This is the rear half of a hospital robot's outer cover, from 47 to 1,166 mm above the floor. It continues the front half: 271 mm radius up to 240 high, 220 mm from 335 up. Angles count from straight back. M4 threads hold it at 28° and 55° to each side, 114 high, and at 0° and 45°, 1,114 high. It must let through a door panel (162 × 654 mm, from 415 up, 0°), two filter drawers (133 × 66, from 417 up, 60°), air from two 92 mm fans above them (560 high), dock contacts (60 × 24, from 166 up, 0°) and two handle keys (34 × 12, 1,113 high, 80°). Sensors, a 22 mm button and a flush 2 mm sensor band, 105 to 148 high, also sit in it. A bumper is glued on outside, 73 to 96 high, and its lead passes through the shell. Technicians remove it for repairs; it is wiped daily. 300 a year.

A cover over 1.1 m tall at 300 a year does not repay an injection mould, so it is formed from ASA sheet to a 3 mm wall and then routed. Every point of a half round faces the way the form is pulled, even in the shallow recess for the sensor band. There is no undercut.

The large openings face only three ways: straight back and 60° to each side. The handle keys' windows are cut along the 60° directions too, although the keys stand at 80°, so three router positions do everything. Round holes are drilled in a jig.

The door gets 3 mm of gap at each side and the drawers 1.5 mm. Each fan blows out through 110 holes of 5 mm, which keep fingers out.

All screws enter from outside through 5.5 mm holes. The handle with its two keys, the door and the drawers must come off first; then the shell comes off backward once its leads are unplugged.

The model, in FreeCAD:

```python
"""Rear shell, with its origin on the robot's axis at the floor and the robot's front toward -y.

Bearings count from the front, so straight back is 180. Those of skirt, sonar and drop sensors count from the middle of each half.
"""

import math
import FreeCAD as App
import Part
from FreeCAD import Vector

ORIGIN = Vector(0, 0, 0)
UP = Vector(0, 0, 1)


def pair(half, middle=0):
    return middle - half, middle + half


WALL = 3
BASE_R, CABINET_R = 271, 220
SKIRT_Z = 47
SEAM_Z = 1166
BAND_Z, BAND_RECESS = (105, 148), 2.2
BUMPER_Z = (73, 96)
SHELL_LINE = [(247, 34), (BASE_R, 52, 14), (BASE_R, BAND_Z[0] - 7, 12), (BASE_R - BAND_RECESS, BAND_Z[0] - 2, 12), (BASE_R - BAND_RECESS, BAND_Z[1] + 2, 12),
              (BASE_R, BAND_Z[1] + 7, 12), (BASE_R, 240, 30), (CABINET_R, 335, 150), (CABINET_R, SEAM_Z - 0.5)]
OPENING_W, OPENING_Z, OPENING_CORNER = 168, (412, 1074), 4
AIR_BEARINGS = (120, -120)
DOOR_BEARING = 180
DRAWER_OPENING_W, DRAWER_OPENING_Z = 136, (416, 488)
VENT_Z, VENT_D, VENT_PITCH, VENT_COUNT = 560, 5, 10, (11, 10)  # air outlets
BUTTON_HOLE = 22.3
HANDLE_Z = 1113
REAR_SENSOR_Z, REAR_SENSOR_BEARINGS, RELEASE_BUTTON_Z, RELEASE_BUTTON_BEARING = 1090, (110, 180, 250), 1098, 165
CHASSIS = (124, 130)
TOP = (1124, 1130)
SKIRT_BEARINGS = (-55, -28, 28, 55)
SONAR_BEARINGS = (-20, 20)
REAR_BRACKET_BEARINGS = (135, 180, 225)
DROP_R, DROP_BEARING, DROP_TOE, DROP_DIP, DROP_WINDOW_D = 233, 40, 20, 24, 14
BUMPER_LEAD_BEARING = 14
BAND_SCREW_Z = 114


def outline(points, y=0):
    """A face at y through (x, z) or, where the corner is rounded, (x, z, radius)."""
    corners = [Vector(point[0], y, point[1]) for point in points]
    ends, arcs = [], []
    for i, corner in enumerate(corners):
        radius = points[i][2:]
        if not radius:
            ends.append((corner, corner))
            arcs.append(None)
            continue
        before = (corners[i - 1] - corner).normalize()
        after = (corners[(i + 1) % len(corners)] - corner).normalize()
        half = before.getAngle(after) / 2
        reach = radius[0] / math.tan(half)
        start, end = corner + before * reach, corner + after * reach
        middle = corner + (before + after).normalize() * (radius[0] / math.sin(half) - radius[0])
        ends.append((start, end))
        arcs.append(Part.Arc(start, middle, end).toShape())
    edges = []
    for i, arc in enumerate(arcs):
        if arc:
            edges.append(arc)
        edges.append(Part.LineSegment(ends[i][1], ends[(i + 1) % len(ends)][0]).toShape())
    return Part.Face(Part.Wire(edges))


def oblong(x0, x1, z0, z1, radius, y):
    return outline([(x0, z0, radius), (x1, z0, radius), (x1, z1, radius), (x0, z1, radius)], y)


def headings(line):
    ways = [(Vector(b[0], b[1], 0) - Vector(a[0], a[1], 0)).normalize() for a, b in zip(line, line[1:])]
    return zip(line, [ways[0], *ways], [*ways, ways[-1]])


def inset(line, wall):
    """The line that runs one wall to the left of the given one."""
    points = []
    for (u, v, *radius), before, after in headings(line):
        shift = Vector(-before.y - after.y, before.x + after.x, 0) * (wall / (1 + before.dot(after)))
        points.append((u + shift.x, v + shift.y, *(r - math.copysign(wall, before.cross(after).z) for r in radius)))
    return points


def walled(line, wall):
    return outline(line + inset(line, wall)[::-1])


def hole(d, bearing, radius, z, x=0, depth=40):
    """A drill that enters the wall from outside, x to the side of the bearing."""
    drill = Part.makeCylinder(d / 2, depth + 0.5, Vector(x, -radius - 0.5, z), Vector(0, 1, 0))
    return drill.rotated(ORIGIN, UP, bearing)


def opening(bearing, width, heights):
    window = oblong(*pair(width / 2), *heights, OPENING_CORNER, -190)
    return window.extrude(Vector(0, -40, 0)).rotated(ORIGIN, UP, bearing)


def drop_windows():
    """Bearing and height at which each drop sensor's beam passes the skirt."""
    eye = Vector(0, 0, CHASSIS[1]) + App.Rotation(Vector(1, 0, 0), 90 + DROP_DIP).multVec(Vector(0, 18, 33))
    windows = []
    for side in (1, -1):
        beam = Vector(0, -DROP_R, 0) + App.Rotation(UP, -side * DROP_TOE).multVec(eye)
        beam = App.Rotation(UP, side * DROP_BEARING).multVec(beam)
        windows.append((math.degrees(math.atan2(beam.x, -beam.y)), beam.z))
    return windows


def shell_half(bearing):
    """Half of skirt and cabinet in one skin, with the holes that both halves have."""
    shell = walled(SHELL_LINE, WALL).revolve(ORIGIN, UP, 180).rotated(ORIGIN, UP, bearing + 180)
    shell = shell.cut(Part.makeBox(600, 600, SKIRT_Z, Vector(-300, -300, 0)))
    shell = shell.cut(Part.makeBox(600, 0.5, SEAM_Z, Vector(-300, -0.25, 0)))  # a seam down each side
    cuts = [hole(5.5, bearing + b, BASE_R, BAND_SCREW_Z) for b in SKIRT_BEARINGS]
    cuts += [hole(16.2, bearing + b, BASE_R, sum(BAND_Z) / 2) for b in SONAR_BEARINGS]
    cuts += [hole(DROP_WINDOW_D, bearing + b, BASE_R, z) for b, z in drop_windows()]
    cuts.append(hole(8, bearing + BUMPER_LEAD_BEARING, BASE_R, sum(BUMPER_Z) / 2))
    return shell.cut(cuts)


def vent_holes(bearing):
    columns, rows = VENT_COUNT
    return [hole(VENT_D, bearing, CABINET_R, VENT_Z + (j - (rows - 1) / 2) * VENT_PITCH, (i - (columns - 1) / 2) * VENT_PITCH)
            for i in range(columns) for j in range(rows)]


def charge_window():
    return oblong(-33, 33, 163, 193, OPENING_CORNER, BASE_R + 10).extrude(Vector(0, -30, 0))


def key_window(bearing):
    """Where a handle key passes the shell, as seen from the bearing of an air cleaner."""
    window = oblong(*pair(18.5, math.copysign(74.5, -bearing)), *pair(7.5, HANDLE_Z), 3.2, -190)
    return window.extrude(Vector(0, -40, 0)).rotated(ORIGIN, UP, bearing)


shell = shell_half(180)
cuts = [opening(DOOR_BEARING, OPENING_W, OPENING_Z)]
for bearing in AIR_BEARINGS:
    cuts.append(opening(bearing, DRAWER_OPENING_W, DRAWER_OPENING_Z))
    cuts.append(key_window(bearing))
cuts.append(charge_window())
for bearing in REAR_BRACKET_BEARINGS:  # skirt brackets, on the top deck
    cuts.append(hole(5.5, bearing, CABINET_R + 0.05, BAND_SCREW_Z + TOP[1] - CHASSIS[1]))  # the formed wall is a little over size here
for bearing in REAR_SENSOR_BEARINGS:
    cuts.append(hole(10, bearing, CABINET_R, REAR_SENSOR_Z))
cuts.append(hole(BUTTON_HOLE, RELEASE_BUTTON_BEARING, CABINET_R, RELEASE_BUTTON_Z))
for bearing in AIR_BEARINGS:
    cuts += vent_holes(bearing)

result = shell.cut(cuts)
Part.show(result)
```
